Twelve coils of 58 turns, in wire 0.51 mm over its enamel, are needle-wound on a stator with 4 mm teeth and a 36 mm bore, and this piece keeps them off the steel at the stack's rear face. From that face, it locates in three 1.5 mm holes at radius 26.3 mm, carries a ring-shaped circuit board (54.4 mm outside, 37 mm inside) at 5.8 mm, and holds 24 metal pins of 0.8 mm with 1.1 mm heads, whose feet lie at 1.5 mm, in pairs 4.2 mm apart and 26.05 mm out along each tooth. The stack's slots reach from 18.9 to 25.2 mm out along each tooth, and their paper liners, 0.18 mm thick, stand 1.5 mm out of that face. The stator's bore in the housing is 56 mm, the winding reaches 130 C, the whole is later potted, and 50,000 are needed a year.

The piece has to insulate, guide the wire and hold pins at soldering heat. Glass-filled PA6 of grade V0 does the first two, moulded round the pins so that their heads are locked in. It doesn't do the third: it melts near 220 C, and the pins are soldered at 250 C or more, so they can tilt or work loose. Before the piece is made, the material must change to PPS with 40% glass, which melts near 280 C and is V0 too; the shape stays.

A 1.5 mm plate follows the teeth and slots. Its spokes have edges rounded to 0.7 mm, so the wire isn't bent over a sharp corner. A wall 4 mm high on each tooth's shoe and a ring 3.8 mm high on the yoke keep the end turns from sliding off. At the yoke the turns pile up to about 5.4 mm, and the posts on the ring hold those that lie above it.

The ring has a flat at each tooth, and buries the pins by 2.3 mm. A post on each flat rises to 5.8 mm and carries the board. That leaves 2 mm of free pin under the board for wrapped wire. Three tapered pegs, 1.3 mm thick, enter the stack's holes. The rim is 54.2 mm across and stays 0.9 mm clear of the housing's bore.

The part in CadQuery (millimetres):

```python
"""Rear insulator."""

from math import atan2, cos, degrees, hypot, radians, sin, sqrt
import cadquery as cq

STATOR_BORE = 36
TEETH, TOOTH_W, SHOE, SHOE_W = 12, 4, 18.9, 7.2
SLOT_FLOOR = 25.2
SLOT_FILLET = 0.3
SLOT_OPENING = 1.8
INSULATOR_D, INSULATOR_T, SADDLE_R, INNER_WALL_H, OUTER_WALL_H = 54.2, 1.5, 0.7, 4, 3.8
POST_T, POST_W, POST_H = 1.3, 2, 5.8  # the posts fence the end turns and carry the circuit board
PEGS, PEG_R, PEG_HOLE, PEG_PLAY, PEG_L = 3, 26.3, 1.5, 0.2, 1.5
PIN_D, PIN_HEAD, PIN_L, PIN_PITCH, PIN_U = 0.8, 1.1, 6, 4.2, 26.05


def turned(part, angle):
    return part.rotate((0, 0, 0), (0, 0, 1), angle)


def slot_room():
    """The room between two teeth, with its opening to the bore; the slot lies on +X."""
    a = radians(180 / TEETH)
    v = TOOTH_W / 2
    (x0, y0), (x1, y1) = [(u * cos(a) + v * sin(a), u * sin(a) - v * cos(a)) for u in (SHOE, SLOT_FLOOR)]
    return (
        cq.Workplane("XY")
        .polyline([(SHOE / cos(a), 0), (x0, -y0), (x1, -y1), (SLOT_FLOOR / cos(a), 0), (x1, y1), (x0, y0)])
        .close()
        .extrude(INSULATOR_T)
        .edges("|Z")
        .filter(lambda e: abs(e.Center().y) > SLOT_OPENING)
        .fillet(SLOT_FILLET)
        .union(
            cq.Workplane("XY").box(SHOE + SLOT_OPENING, SLOT_OPENING, INSULATOR_T, centered=(False, True, False))
        )
    )


def saddle_cut():
    """What rounds the edges of a spoke for the wire."""
    length = SLOT_FLOOR - SHOE - 2 * SLOT_FILLET
    plane = cq.Workplane("YZ", origin=(SHOE + SLOT_FILLET, 0, 0))
    spoke = plane.rect(TOOTH_W, 2 * INSULATOR_T).extrude(length).edges("|X").fillet(SADDLE_R)
    return plane.center(0, INSULATOR_T).rect(TOOTH_W + 1, 2 * INSULATOR_T).extrude(length).cut(spoke)


def inner_wall():
    """The wall on the shoe of the tooth on +X."""
    bore, y = STATOR_BORE / 2, SHOE_W / 2
    x = sqrt(bore**2 - y**2)
    return (
        cq.Workplane("XY", origin=(0, 0, INSULATOR_T))
        .moveTo(x, -y)
        .lineTo(SHOE, -y)
        .lineTo(SHOE, y)
        .lineTo(x, y)
        .threePointArc((bore, 0), (x, -y))
        .close()
        .extrude(INNER_WALL_H - INSULATOR_T, taper=0.5)
    )


def insulator_body():
    """It covers an end of the stack from z = 0, and holds the end turns between two walls."""
    rim, wall = INSULATOR_D / 2, OUTER_WALL_H - INSULATOR_T

    # the plate with its spokes
    body = cq.Workplane("XY").circle(rim).circle(STATOR_BORE / 2).extrude(INSULATOR_T)
    slot, saddle = slot_room(), saddle_cut()
    for k in range(TEETH):
        body = body.cut(turned(slot, (k + 0.5) * 360 / TEETH))
    for k in range(TEETH):
        body = body.cut(turned(saddle, k * 360 / TEETH))

    # a ring on the yoke, with a flat at each tooth
    flats = (
        cq.Workplane("XY", origin=(0, 0, INSULATOR_T))
        .polygon(TEETH, 2 * SLOT_FLOOR / cos(radians(180 / TEETH)))
        .extrude(wall, taper=-0.5)
    )
    ring = cq.Workplane(obj=cq.Solid.makeCone(rim, rim - 0.03, wall, pnt=cq.Vector(0, 0, INSULATOR_T)))
    body = body.union(ring.cut(turned(flats, 180 / TEETH)))

    # a wall on each shoe, and a post on each flat
    shoe_wall = inner_wall()
    for k in range(TEETH):
        body = body.union(turned(shoe_wall, k * 360 / TEETH))
    posts = (
        cq.Workplane("XY", origin=(0, 0, OUTER_WALL_H))
        .polarArray(SLOT_FLOOR + 0.1 + POST_T / 2, 0, 360, TEETH)
        .rect(POST_T, POST_W)
        .extrude(POST_H - OUTER_WALL_H, taper=1)
    )

    # pegs locate it on the stack
    pegs = (
        cq.Workplane("XY")
        .polarArray(PEG_R, 0, 360, PEGS)
        .circle((PEG_HOLE - PEG_PLAY) / 2)
        .extrude(-PEG_L, taper=3)
    )
    return body.union(posts).union(pegs)


def pin_places():
    """Both pins of each coil, counter-clockwise from the tooth on +X."""
    r, lean = hypot(PIN_U, PIN_PITCH / 2), degrees(atan2(PIN_PITCH / 2, PIN_U))
    angles = [radians(360 * k / TEETH + side * lean) for k in range(TEETH) for side in (-1, 1)]
    return [(r * cos(a), r * sin(a)) for a in angles]


# the head of each coil pin anchors it in the insulator
pin_plane = cq.Workplane("XY", origin=(0, 0, INSULATOR_T))
pin_heads = pin_plane.pushPoints(pin_places()).circle(PIN_HEAD / 2).extrude(PIN_D / 2)
pin_shanks = pin_plane.pushPoints(pin_places()).circle(PIN_D / 2).extrude(PIN_L)

result = insulator_body().cut(pin_heads.union(pin_shanks))
```
